A 150 g range radar hangs between the front legs of a drone, held by two crossbars; this is the lower one, and it carries half the weight. From the middle of the bar, M3 screws join it to a bracket on each leg at ±159.8 mm, and to the radar's flange at ±65 mm, all on one level line. The brackets are behind the bar and the radar is in front, so both faces must be flat. The bar must hold the radar's aim under rotor vibration, outdoors in spray. We make 100 aircraft a year, with one such bar each.

The load is small: half of 150 g is 0.74 N. Light weight, flat faces and resistance to water decide the choice. I rout the bar from 3 mm phenolic laminate sheet, which needs no bending and does not corrode.

It is 12 mm high with round ends, and 332 mm long. Set on edge, it has its depth where the weight acts. Each radar screw carries 0.37 N at 95 mm from the bracket, which makes 35 N mm on a section of 72 mm³: about 0.5 MPa. The depth is there for stiffness, not strength. Fore and aft the bar is only 3 mm thick, so vibration in that direction is what needs a test.

The four 3.4 mm holes lie on the centre line and leave 4.3 mm of laminate to each edge. They give the M3 screws enough play to line up with two leg brackets that are assembled separately.

The model, in CadQuery:

```python
"""Lower bar."""

import math

import cadquery as cq

CLEAR = {2.5: 2.9, 3: 3.4, 4: 4.5, 8: 9}  # clearance holes
TRACK, SPLAY = 526, 20
SLEEVE_Z = 255
BAR_X = -29
BAR_Z = 33
BAR_W = 12
BAR_T = 3
RADAR_HOLES = 130

splay = math.radians(SPLAY)
reach = TRACK / 2 + BAR_X * math.cos(splay) - (SLEEVE_Z - BAR_Z) * math.sin(splay)

result = (
    cq.Workplane("XY")
    .slot2D(2 * reach + BAR_W, BAR_W)
    .extrude(BAR_T)
    .faces(">Z")
    .workplane(origin=(0, 0, 0))
    .pushPoints([(side * x, 0) for side in (-1, 1) for x in (reach, RADAR_HOLES / 2)])
    .hole(CLEAR[3])
)
```
